Design the spine of an electronics drawer that slides into a robot's column: it carries the power units, cools them and takes the screws that hold the drawer. Units 86 mm wide and 32 deep, with cold plates, stand on both flanks between 12 and 266 mm above its foot, on 28 M3 x 8 screws in two rows 77 apart, through 3 mm feet; the whole must pass a 104 mm opening. They give off 125 W, and 30 m³/h of air at 32 °C comes up from a plenum below and leaves through a resistor 278 mm higher, each held by two M3. The sink should stay under 65 °C. At the back, 6 and 272 mm up, two wall pieces have notches 14.6 mm wide at the mouth, 10.6 at the floor and 2.8 deep, and M4 threads 21.5 either side. The front carries a circuit board's plate on two M3 and two M4 earth screws. 120 a year.

One constant section can do all of this, so the part is a 278 mm length of hollow 6063 extrusion, sawn, drilled and tapped.

The body is 32 x 96 mm; with 32 mm of unit on each flank the drawer is 96 wide there and passes the opening. Twelve channels of 23 x 4.5 give about 0.18 m² of surface. At an estimated 5.1 W/K, 125 W warms the sink by 25 K, to 57 °C.

The flanks are 4.5 thick, which takes the M3 threads. The screw rows lie over the first and last channels, so the tips end in air and not in a fin. The front and back walls are 7.25 thick and hold the end threads and the front ones.

At the back the section spreads to 54 mm in two 4 mm wings, whose screws can be reached from the front. A tapered rib, 14 to 10 wide, finds the notches with 0.3 mm of play at its flanks. The two rounds at its root are 0.3 mm, which run only 0.14 mm out along the back. The 1 mm of the section's other rounds would use the play up here: they would run out 0.48 mm and foul the notches' sharp mouths by 0.02 mm.

The model, in CadQuery:

```python
"""Heat sink. A sawn length of hollow-fin extrusion.

The finished part has its foot at z = 0, its front at y = 36 and its back at y = -60.
The heights among the sizes below count from 208 mm under the foot.
"""

import math
import cadquery as cq

PITCH = {3: 0.5, 4: 0.7, 5: 0.8, 6: 1.0, 8: 1.25, 10: 1.5}
CLEAR = {3: 3.4, 4: 4.5, 5: 5.5, 6: 6.6, 8: 9, 10: 11, 12: 13.5}


def both_sides(*points):
    return [(x, side * y) for x, y in points for side in (-1, 1)]


FAN_DECK_Z = 163
FAN_DECK_T = 5
FAN_T = 25
FLOOR_T = 3
PLENUM_T = 12
FLOOR_Z = FAN_DECK_Z + FAN_DECK_T
FAN_Z = FLOOR_Z + FLOOR_T
PLENUM_Z = FAN_Z + FAN_T
HEAT_SINK_Z, HEAT_SINK_L, HEAT_SINK_W, HEAT_SINK_D, HEAT_SINK_Y, HEAT_SINK_WALL, HEAT_SINK_R = PLENUM_Z + PLENUM_T, 278, 32, 96, -12, 4.5, 1
AIRWAYS, AIRWAY_GAP, AIRWAY_PITCH = 12, 4.5, 7
AIRWAY_W, AIRWAY_SPAN = HEAT_SINK_W - 2 * HEAT_SINK_WALL, (AIRWAYS - 1) * AIRWAY_PITCH + AIRWAY_GAP
HEAT_SINK_BACK, HEAT_SINK_FRONT = HEAT_SINK_Y - HEAT_SINK_D / 2, HEAT_SINK_Y + HEAT_SINK_D / 2
END_HOLES, END_THREAD = [(0, HEAT_SINK_Y + side * (HEAT_SINK_D + AIRWAY_SPAN) / 4) for side in (-1, 1)], 9.5  # for plenum and resistor
WING_W = 54
WING_T = 4
RIB_ROOT = 14
RIB_TIP = 10
RIB_H = 2.5
RIB_ROOT_R = 0.3  # rounds of 1 mm would foul the notches' mouths
CLEAT_SCREW_X = 21.5
CLEATS_Z = (214, 480)
EARTHS_AT = both_sides((477, 6))  # z, x of the two earth screws on the sink's front
UNIT_T = 32
UNIT_SCREW_EDGE = 5
DRIVE = dict(h=64)
DRIVES_AT = {1: (1, 414), 2: (-1, 414), 3: (-1, 348), 4: (1, 348)}
LINK = dict(h=94, at=(-1, 267))
SUPPLY = dict(h=56, at=(1, 286))
FILTER = dict(h=26, at=(-1, 461))
CONTROLLER = dict(h=26, at=(1, 461))
BOARD_Z = 260
CARRIER_HOLES = both_sides((0, 25))


def drill_depth(size, depth):
    """The full depth of the tap drill under a blind thread."""
    return abs(depth) + 2 * PITCH[size]


def tapped(size, z, depth, at):
    """Blind threads from the face at z; they go up where depth is positive."""
    thread = cq.Workplane("XY", origin=(0, 0, z)).pushPoints(at).circle(size / 2).extrude(depth)
    drill = (
        cq.Workplane("XY", origin=(0, 0, z))
        .pushPoints(at)
        .circle((size - PITCH[size]) / 2)
        .extrude(math.copysign(drill_depth(size, depth), depth))
    )
    return thread.union(drill)


def unit_holes(unit):
    """Over the first and the last of the sink's channels; a low unit has two."""
    x, y = (AIRWAYS - 1) * AIRWAY_PITCH / 2, unit["h"] / 2 - UNIT_SCREW_EDGE
    return both_sides((-x, y), (x, y)) if unit["h"] > UNIT_T else [(-x, 0), (x, 0)]


def across(plane, origin, d, reach, at):
    """Cylinders that reach equally far to both sides of the plane."""
    return cq.Workplane(plane, origin=origin).pushPoints(at).circle(d / 2).extrude(reach, both=True)


UNITS = [*((unit, unit["at"]) for unit in (LINK, SUPPLY, FILTER, CONTROLLER)), *((DRIVE, at) for at in DRIVES_AT.values())]
UNIT_SCREWS = {
    flank_side: [(x, z + y) for unit, (side, z) in UNITS if side == flank_side for x, y in unit_holes(unit)]
    for flank_side in (-1, 1)
}
FRONT_THREADS = {3: [(x, BOARD_Z + y) for x, y in CARRIER_HOLES], 4: [(x, z) for z, x in EARTHS_AT]}
FRONT_WALL = (HEAT_SINK_D - AIRWAY_SPAN) / 2


def at_rib_root(edge):
    return abs(abs(edge.Center().x) - RIB_ROOT / 2) < 1e-3


half = [
    (HEAT_SINK_W / 2, HEAT_SINK_FRONT),
    (HEAT_SINK_W / 2, HEAT_SINK_BACK + WING_T),
    (WING_W / 2, HEAT_SINK_BACK + WING_T),
    (WING_W / 2, HEAT_SINK_BACK),
    (RIB_ROOT / 2, HEAT_SINK_BACK),
    (RIB_TIP / 2, HEAT_SINK_BACK - RIB_H),
]
airways = (
    cq.Workplane("XY", origin=(0, HEAT_SINK_Y, 0))
    .rarray(1, AIRWAY_PITCH, 1, AIRWAYS)
    .rect(AIRWAY_W, AIRWAY_GAP)
    .extrude(HEAT_SINK_L)
    .edges("|Z")
    .fillet(HEAT_SINK_R)
)
sink = (
    cq.Workplane("XY")
    .polyline(half + [(-x, y) for x, y in reversed(half)])
    .close()
    .extrude(HEAT_SINK_L)
    .edges("|Z")
    .filter(lambda e: not at_rib_root(e))
    .fillet(HEAT_SINK_R)
    .edges("|Z")
    .filter(at_rib_root)
    .fillet(RIB_ROOT_R)
    .cut(airways)
    .cut(tapped(3, 0, END_THREAD, END_HOLES))
    .cut(tapped(3, HEAT_SINK_L, -END_THREAD, END_HOLES))
)
for side, places in UNIT_SCREWS.items():
    flank = (side * HEAT_SINK_W / 2, HEAT_SINK_Y, -HEAT_SINK_Z)
    sink = sink.cut(across("YZ", flank, 3, HEAT_SINK_WALL + HEAT_SINK_R, places))  # M3
for size, places in FRONT_THREADS.items():
    front = (0, HEAT_SINK_FRONT, -HEAT_SINK_Z)
    sink = sink.cut(across("XZ", front, size, FRONT_WALL + HEAT_SINK_R, places))  # M3, M4
cleat_screws = [(side * CLEAT_SCREW_X, z) for z in CLEATS_Z for side in (-1, 1)]
sink = sink.cut(across("XZ", (0, HEAT_SINK_BACK, -HEAT_SINK_Z), CLEAR[4], 3 * WING_T / 2, cleat_screws))

result = sink
```
